Sheets of this shape stack into the two 37.5 mm packs of an eight-pole servo rotor that runs at up to 3000 rpm inside a 102 mm bore, with a 0.6 mm gap at the middle of each pole and as little inertia as possible. Each pole holds a flat magnet 30 mm wide, 5 mm thick and 42 g in weight; the packs are shrunk on a 44.06 mm shaft seat and clocked by a key 6 mm wide that stands 2.5 mm proud. The second pack is the first one turned over about the key's centreline, and its poles must then stand 7.5° from the first pack's; the sheets have to hold together without glue or rivets, and be cut from the disc left over from the 102 mm bore. Each pack is 74 of these sheets and, where the two packs meet, one end sheet with 2 mm holes right through in place of the pits and pegs, so that no peg holds the packs apart. That comes to 4.44 million sheets of this shape a year.

Millions of sheets from a left-over disc mean a progressive die, in 0.5 mm M400-50A electrical steel. Eight half-sheared pegs at 33 mm radius, 2.02 mm across, clinch into 2.0 mm pits in the next sheet.

The outline is 100.8 mm across the poles. Each pole is crowned, so the gap opens from 0.6 mm at its middle to 2.5 mm between poles, which smooths the field.

The key lies 3.75° off the line between two poles. Turning the pack over doubles that to the 7.5° asked for, with one sheet shape.

The magnets sit in pockets with air barriers at their ends, behind bridges only 1 mm wide, so little flux leaks past. At 3000 rpm a magnet and its pole pull with about 365 N, half on each bridge: 183 / (1 × 37.5) = 5 MPa on average, so even several times that in bending is safe.

A three-cornered window under each pole takes out inertia. The bore is 44 mm, 0.06 mm under the seat.

The part in build123d (millimetres):

```python
"""Rotor lamination."""

from math import cos, radians, sin, tan
from build123d import *

SHEET, INTERLOCK_D, INTERLOCK_H, INTERLOCK_GRIP = 0.5, 2, 0.3, 0.02  # half-sheared pegs, each tight in the pit of the next sheet
ROTOR_LOCK_R = 33
BORE_D = 102
POLES, AIR_GAP, POLE_NOTCH_R, POLE_SLOPE, SKEW = 8, 0.6, 48.5, 29, 7.5
MAGNET, MAGNET_FLOOR, MAGNET_PLAY = (5, 30, 37.2), 39.5, 0.15
WINDOW = (26.5, 39, 8.5)  # base, apex and half width of the opening under a pole
ROTOR_BORE = 44
KEY = (6, 70)
KEY_SEAT = 3.5
KEY_ANGLE = 90  # half the skew off the line between two poles


def polar(r, angle):
    return r * cos(radians(angle)), r * sin(radians(angle))


def ring_of(r, count, first=0):
    return [polar(r, first + 360 * k / count) for k in range(count)]


def slope(angle):
    return tan(radians(angle))


def swung(corners, angle):
    """Corners (x, y, radius) turned about the axis."""
    c, s = polar(1, angle)
    return [(x * c - y * s, x * s + y * c, *r) for x, y, *r in corners]


def both_sides(half):
    """An outline that is symmetric about x, from its corners on the +y side."""
    return [(x, -y, *r) for x, y, *r in reversed(half) if y] + half


ROTOR_LOCKS = ring_of(ROTOR_LOCK_R, POLES, SKEW / 2)
POLE_ANGLES = [360 * (k + 0.5) / POLES + SKEW / 2 for k in range(POLES)]


def outline(corners, plane=Plane.XY):
    """A sketch through corners (x, y) or (x, y, radius)."""
    if sum(a[0] * b[1] - b[0] * a[1] for a, b in zip(corners, [*corners[1:], corners[0]])) < 0:
        corners = corners[::-1]
    with BuildSketch(plane) as sketch:
        Polygon(*[c[:2] for c in corners], align=None)
        for radius in sorted({c[2] for c in corners if len(c) > 2 and c[2]}):
            spots = [Vector(c[:2]) for c in corners if c[2:] == (radius,)]
            fillet([v for v in sketch.vertices() if any((Vector(v) - s).length < 1e-4 for s in spots)], radius)
    return sketch.sketch


NOTCH = polar(POLE_NOTCH_R, 180 / POLES)
POLE_APEX = NOTCH[0] + NOTCH[1] * slope(POLE_SLOPE)
POLE_CROWN = (POLE_APEX - BORE_D / 2 + AIR_GAP) / (1 / cos(radians(POLE_SLOPE)) - 1)
ROTOR_OUTLINE = [c for a in POLE_ANGLES for c in swung([(POLE_APEX, 0, POLE_CROWN), (*NOTCH, 2)], a)]
POCKET_TOP, POCKET_SIDE = MAGNET_FLOOR + MAGNET[0] + MAGNET_PLAY, MAGNET[1] / 2 + MAGNET_PLAY
POCKET = both_sides([(POCKET_TOP, POCKET_SIDE + 1.9, 0.4), (POCKET_TOP - 1.2, POCKET_SIDE + 2.1, 0.4),  # flux barriers, behind bridges of 1
                     (MAGNET_FLOOR + 1, POCKET_SIDE, 0.4), (MAGNET_FLOOR, POCKET_SIDE, 0.3)])
ROTOR_WINDOW = both_sides([(WINDOW[1], 0, 2), (WINDOW[0], WINDOW[2], 2)])
KEY_TOP = ROTOR_BORE / 2 - KEY_SEAT + KEY[0]
KEYWAY = swung(both_sides([(KEY_TOP + 0.3, KEY[0] / 2 + 0.05, 0.3), (ROTOR_BORE / 2 - 2, KEY[0] / 2 + 0.05, 0.3)]), KEY_ANGLE)


def rotor_plan():
    with BuildSketch() as plan:
        add(outline(ROTOR_OUTLINE))
        Circle(ROTOR_BORE / 2, mode=Mode.SUBTRACT)
        add(outline(KEYWAY), mode=Mode.SUBTRACT)
        with PolarLocations(0, POLES, POLE_ANGLES[0]):
            add(outline(POCKET), mode=Mode.SUBTRACT)
            add(outline(ROTOR_WINDOW), mode=Mode.SUBTRACT)
    return plan.sketch


plan = rotor_plan()
locks = ROTOR_LOCKS
pierced = False

with BuildPart() as lamination:
    extrude(plan, SHEET)
    with BuildSketch():
        with Locations(*locks):
            Circle(INTERLOCK_D / 2)
    extrude(amount=SHEET if pierced else INTERLOCK_H, mode=Mode.SUBTRACT)
    if not pierced:
        with BuildSketch(Plane.XY.offset(SHEET)):
            with Locations(*locks):
                Circle((INTERLOCK_D + INTERLOCK_GRIP) / 2)
        extrude(amount=INTERLOCK_H)

result = lamination.part
```
